Where two limbs of a robot arm join, a ring of twelve countersunk screws must be hidden and kept free of coolant and chips.

- The screws sit in a round seat 115.6 mm in diameter and 11 mm wide, their heads 0.25 mm below its surface.
- A shoulder bounds the seat on one side, and the next limb's face on the other. The skin beside it is 118 mm in diameter, and the cover must lie flush with it.
- It can be put over the collar before the limbs are joined, and must come off the screws for service.
- People touch it, and sleeves must not catch.
- One arm has three such places, so 3,000 a year.

A rigid cover would need a split and a fastener of its own. A closed rubber ring needs neither. It is stretched on beside its seat before the limbs join, then slid over the screw heads. To pass the 118 mm skin it stretches by 118/113, or 4.4 %, which silicone takes easily.

The ring is moulded 113 mm inside, 2.6 mm under the seat, so it grips by its own tension, and still does when the joint is warm. Silicone grows about 0.023 % more per degree than the aluminium collar, and the stretch on the seat is 2.3 %, which some 100 °C of warming would use up. Moulded at 115 mm, it would be stretched by just 0.5 %, and some 23 °C would leave it slack and open to coolant.

The stretch also makes the ring about 1.1 % narrower and thinner. It is moulded 11.1 mm wide, and so comes to 11 mm and fills the seat from side to side. Its wall is 1.2 mm, as deep as the seat lies under the skin. Its outside is therefore moulded at 115.4 mm, and comes to 118 mm on the seat, flush with the skin. A 1.5 mm wall would stand about 0.3 mm proud. A 0.3 mm chamfer breaks one outer edge.

The model, in FreeCAD, has the ring as it is moulded, 113 mm inside, 115.4 mm outside and 11.1 mm wide:

```python
"""Large screw band."""

import FreeCAD as App
import Part
from FreeCAD import Vector

BAND_T, BAND_GRIP, BAND_SPARE = 1.2, 1.3, 0.1  # wall; moulded so much smaller in radius, and so much wider, than on its seat

r, bend, branch = 59, 61, 72
band_w = branch - bend
band_r = r - BAND_T


def screw_band():
    """Drawn unstretched, as it is moulded; on its seat it comes flush with the skin."""
    inner, outer, wide = band_r - BAND_GRIP, r - BAND_GRIP, band_w + BAND_SPARE
    body = Part.makeCylinder(outer, wide)
    rim = [e for e in body.Edges if abs(e.CenterOfMass.z - wide) < 0.01]
    body = body.makeChamfer(0.3, rim)
    return body.cut(Part.makeCylinder(inner, wide + 2, Vector(0, 0, -1)))


band = screw_band()

result = band
Part.show(result)
```
